- Each slot of a servo motor's stator holds the sides of two neighbouring coils, from different phases. This part keeps them apart, and keeps both off the steel that closes the slot.
- Distances run from the motor's axis, along the slot's middle line. A liner's inner face lies at 54.2 mm and the closing steel at 75 mm. Near that steel, at 74.1 mm, the liner's walls are 21.08 mm apart.
- The conductors reach 73.8 mm. Their gap across the middle line grows from 2.3 mm at the inner end to 11 mm at the outer.
- The steel is 150 mm long. Beyond it the coils bend away from each other, and 9 mm out they are at least 8 mm apart, or 5 mm where a coil's tail runs straight on.
- It goes in from the outside, after the coils.
- 480 V between phases; 130 °C; varnished.
- Yearly need: 72,000.

Two surfaces need insulation: the plane between the coils and the slot's floor. A T covers both in one piece, and since its section never changes, it is cut from a drawn profile of PET faced with aramid paper, class F.

The web is 0.8 mm thick, so about 0.7 mm stays free on each side where the coils are closest. It runs from the liner at 54.2 mm out to the head. It only butts on the liner, so the 0.1 mm of play behind the head can open at its inner edge, and varnish has to fill that. The liner ends 2 mm outside the steel; from there on the web's inner edge stands free, and the way round it from coil to coil is over 4 mm.

The head is 21 mm wide and fits between the liner's walls. It lies from 74.1 to 74.9 mm, which is 0.3 mm outside the last conductor and 0.1 mm inside the closing steel.

At 168 mm long, it stands 9 mm out of each end of the stack. There the end turns have drawn 8 mm apart, and 5 mm from a neighbour's tail, and air and varnish do the rest.

The model, in FreeCAD:

```python
"""Phase separator. Its web parts the two coils of a slot and their end turns, and its head lines the slot's floor."""

import FreeCAD as App
import Part
from FreeCAD import Vector

SLOT_FLOOR = 75
TIP_TO = 53.7
LINER_T = 0.5
SLOT_PLAY = 0.1
SEPARATOR_T, SEPARATOR_W, SEPARATOR_L = 0.8, 21, 168

back = SLOT_FLOOR - SLOT_PLAY
web_w = back - TIP_TO - LINER_T
head = Part.makeBox(SEPARATOR_T, SEPARATOR_W, SEPARATOR_L,
                    Vector(back - SEPARATOR_T, -SEPARATOR_W / 2, -SEPARATOR_L / 2))
web = Part.makeBox(web_w, SEPARATOR_T, SEPARATOR_L,
                   Vector(back - web_w, -SEPARATOR_T / 2, -SEPARATOR_L / 2))
separator = head.fuse(web).removeSplitter()

result = separator
Part.show(result)
```
